One of four rotors on a 60 g drone, this one turns anticlockwise seen from above and must lift 15 g in hover on no more than 1.3 mN m, with short peaks of 3.0 mN m. It goes on a motor shaft 1.0 mm in diameter that stands 5 mm above the motor's face; measured from that face, a 3 mm bearing nose rises 0.5 mm, the pod's cap ends at 1 mm with a 6.4 mm hole, the canopy beside it reaches 3.3 mm at most, and there is room up to 9 mm. The next rotor's axis is 78 mm away, crashes are frequent, users change the propeller by hand, and 100,000 are needed a year.

With 78 mm between axes, a 75 mm propeller leaves 3 mm between discs. It is PP, injection moulded: tough enough to bend in a crash.

Two blades twist from 22° near the root to 9° at the tip, since the tip moves faster. They are widest, about 9.7 mm in plan, towards two thirds of the radius. Thickness falls from 1.7 to 0.9 mm, and the edges keep 0.65 mm so that the melt fills them.

With an estimated thrust coefficient of 0.11, 11,900 rpm gives 0.11 x 1.2 x 198² x 0.075⁴ = 0.16 N, or about 17 g. I put the torque there at 1.2 mN m; both need testing.

The hub has a 0.96 mm bore, pressed over 4.2 mm of shaft, with a countersunk mouth. Its stem dips 0.2 mm into the cap's hole and stops 0.3 mm above the bearing nose.

CAD program (build123d, mm):

```python
"""Propeller CCW. z is the rotor's axis and counts up from the ground under the drone; the motor's face lies at z = 26."""

import functools
import math
from bisect import bisect
from itertools import accumulate
from build123d import *

HEIGHT = 35
WALL = 1.0
POD_TOP = 27
SHAFT_D, SHAFT_OUT = 1.0, 5
MOTOR_Z = POD_TOP - WALL  # front face of the can
BLADE = [(1.5, 1.8, -1.8, 16, 1.7), (4.3, 3.0, -1.3, 20, 1.5), (7, 3.8, -1.1, 22, 1.35), (11, 4.6, -1.7, 21, 1.2), (16, 5.2, -3.3, 18, 1.1),
         (21, 5.3, -4.3, 15, 1.0), (26, 5.0, -4.7, 12.5, 1.0), (31, 4.3, -4.8, 10.5, 0.95), (35, 3.4, -4.4, 9.5, 0.9), (38, 2.6, -4.0, 9, 0.9)]
BLADE_Z, BLADE_CAMBER = 31.2, 0.04
BLADE_LAND = 0.65  # edges thick enough for the melt to fill
BLADE_TIP = [(30, -9, 0), (37.6, -3.9, 1.6), (35.9, 3.1, 1.6), (30, 8, 0)]  # raked, with round corners
HUB_D, HUB_Z, HUB_H, STEM_D, STEM_Z = 5.6, 29.6, 3.6, 3.4, 26.8
HUB_BORE = SHAFT_D - 0.04


def slope(degrees):
    return math.tan(math.radians(degrees))


def outline(corners, inset=0.0):
    """A face through anticlockwise corners (x, y, radius), with all its edges moved in by inset."""
    points, bends = [Vector(x, y) for x, y, _ in corners], []
    for k, (here, (_, _, radius)) in enumerate(zip(points, corners)):
        a, b = (here - points[k - 1]).normalized(), (points[(k + 1) % len(points)] - here).normalized()
        turn = math.atan2(a.cross(b).Z, a.dot(b))
        corner = here + Vector(-a.Y - b.Y, a.X + b.X) * (inset / (1 + a.dot(b)))
        run = (radius - inset * math.copysign(1, turn)) * abs(math.tan(turn / 2)) if radius else 0
        bends.append((corner - a * run, a, corner + b * run, run))
    edges = []
    for (start, way, end, run), following in zip(bends, bends[1:] + bends[:1]):
        edges += [Edge.make_tangent_arc(start, way, end)] if run else []
        edges.append(Edge.make_line(end, following[0]))
    return Face(Wire(edges))


def faired(rows, count, sizes=3):
    """count rows at even steps, on curves that pass through the given rows and never overshoot them."""
    steps = [math.hypot(b[0] - a[0], max(abs(v - u) for u, v in zip(a[1:sizes + 1], b[1:sizes + 1]))) for a, b in zip(rows, rows[1:])]
    rates = [[(v - u) / step for u, v in zip(a, b)] for a, b, step in zip(rows, rows[1:], steps)]
    slopes = [rates[0], *([2 * p * q / (p + q) if p * q > 0 else 0 for p, q in zip(a, b)] for a, b in zip(rates, rates[1:])), rates[-1]]
    run, out = [0, *accumulate(steps)], []
    for i in range(count):
        s = run[-1] * i / (count - 1)
        k = min(bisect(run, s), len(steps)) - 1
        t, h = (s - run[k]) / steps[k], steps[k]
        out.append([(1 + 2 * t) * (1 - t) ** 2 * a + t * (1 - t) ** 2 * h * p + t * t * (3 - 2 * t) * b + t * t * (t - 1) * h * q
                    for a, b, p, q in zip(rows[k], rows[k + 1], slopes[k], slopes[k + 1])])
    return out


def blade_line(row, share):
    """y and z on a blade section's camber line, from the trailing edge (0) to the leading edge (1)."""
    _, lead, trail, angle, _ = row
    y = trail + (lead - trail) * share
    return y, BLADE_Z + y * slope(angle) + 4 * BLADE_CAMBER * (lead - trail) * share * (1 - share)


def blade_section(row):
    skins = []
    for side in (1, -1):
        points = []
        for k in range(7):
            y, z = blade_line(row, k / 6)
            swell = math.sin(math.pi * (k / 6) ** 1.3)  # thickest nearer the leading edge
            points.append(Vector(row[0], y, z + side * (BLADE_LAND + (row[4] - BLADE_LAND) * swell) / 2))
        skins.append(points[::side])
    top, bottom = skins
    return Wire([Edge.make_spline(top, parameters=list(range(7))), Edge.make_line(top[-1], bottom[0]),
                 Edge.make_spline(bottom, parameters=list(range(7))), Edge.make_line(bottom[-1], top[0])])


BLADE_ROWS = faired(BLADE, 16, sizes=2)


@functools.cache
def make_propeller_ccw():
    with BuildPart() as blade:
        add(Solid.make_loft([blade_section(row) for row in BLADE_ROWS]))
        extrude(outline([(0, -9, 0), *BLADE_TIP, (0, 8, 0)]), amount=HEIGHT, dir=(0, 0, 1), mode=Mode.INTERSECT)
    with BuildPart() as propeller:
        with BuildSketch(Plane.XZ):
            low, high = HUB_Z, HUB_Z + HUB_H
            add(outline([(0, STEM_Z, 0), (STEM_D / 2 - 0.1, STEM_Z, 0), (STEM_D / 2, low, 0), (HUB_D / 2, low, 0.4), (HUB_D / 2, high, 0.7),
                         (STEM_D / 2, high, 0), (STEM_D / 2 - 0.05, HEIGHT, 1.1), (0, HEIGHT, 0)]))
        revolve(axis=Axis.Z)
        with PolarLocations(0, 2):
            add(blade.part)
        with Locations(Plane((0, 0, STEM_Z), z_dir=(0, 0, -1))):  # press seat on the motor's shaft, with a lead-in
            CounterSinkHole(HUB_BORE / 2, HUB_BORE / 2 + 0.3, MOTOR_Z + SHAFT_OUT - STEM_Z, counter_sink_angle=90)
    return propeller.part


result = make_propeller_ccw()
```
